Users lock a microscope's head on its pillar with a plastic knob, and this is the core that the knob is moulded round. It screws into an M8 thread, 11.5 mm deep, in an aluminium boss. Measured from the boss's outer face, a 6.7 mm brass pad waits 11 mm inside, in a 6.8 mm hole. The knob is 50 mm across and 20 mm long, and must stay clear of the boss when tight. A hand puts about 1.5 N m on it, which presses the pad with some 940 N; the plastic must not slip on the core. Yearly need is 3,000, for indoor use.

It is a plain turned part, so free-cutting steel 11SMnPb30, zinc plated. A 6 mm point, 1.5 mm long, pushes the pad; being smaller than the thread's core, it can burr a little and still screw out.

The shank is 14 mm long. With the pad 11 mm in, that leaves 3 mm between boss and knob. The M8 thread ends in a 2 mm relief, 6.3 mm across, which stays outside the boss, so the thread never runs out of turns before it clamps. The relief carries the hand's torque: 16 x 1,500 / (pi x 6.3³) = 31 MPa.

Behind it a 10 mm head, 17.5 mm long, is knurled on the lathe to key into the plastic. It stops 2.5 mm short of the knob's outer face, so no metal shows at that end.

The part in FreeCAD (millimetres):

```python
"""Clamp stud, from the tip of its point at z = 0 up to the end of its head. The thread and the head's knurl are not drawn."""

import FreeCAD as App
import Part
from FreeCAD import Vector

RELIEF = 2  # width of the groove behind a thread
KNOB_WALL = 2.5
CLAMP_RIM = 12
CLAMP_NECK = 8
STUD_POINT, STUD_SHANK, STUD_HEAD_D = 1.5, 14, 10
STUD_HEAD_L = CLAMP_NECK + CLAMP_RIM - KNOB_WALL

end = STUD_SHANK + STUD_HEAD_L

# half section, revolved about Z
section = [
    (0, 0),
    (6 / 2 - 0.3, 0),
    (6 / 2, 0.3),
    (6 / 2, STUD_POINT),
    (8 / 2 - 0.8, STUD_POINT),
    (8 / 2, STUD_POINT + 0.8),
    (8 / 2, STUD_SHANK - RELIEF),
    (6.3 / 2, STUD_SHANK - RELIEF),
    (6.3 / 2, STUD_SHANK),
    (STUD_HEAD_D / 2, STUD_SHANK),
    (STUD_HEAD_D / 2, end),
    (0, end),
    (0, 0),
]
profile = Part.Face(Part.makePolygon([Vector(r, 0, z) for r, z in section]))
stud = profile.revolve(Vector(0, 0, 0), Vector(0, 0, 1), 360)

result = stud
Part.show(result)
```
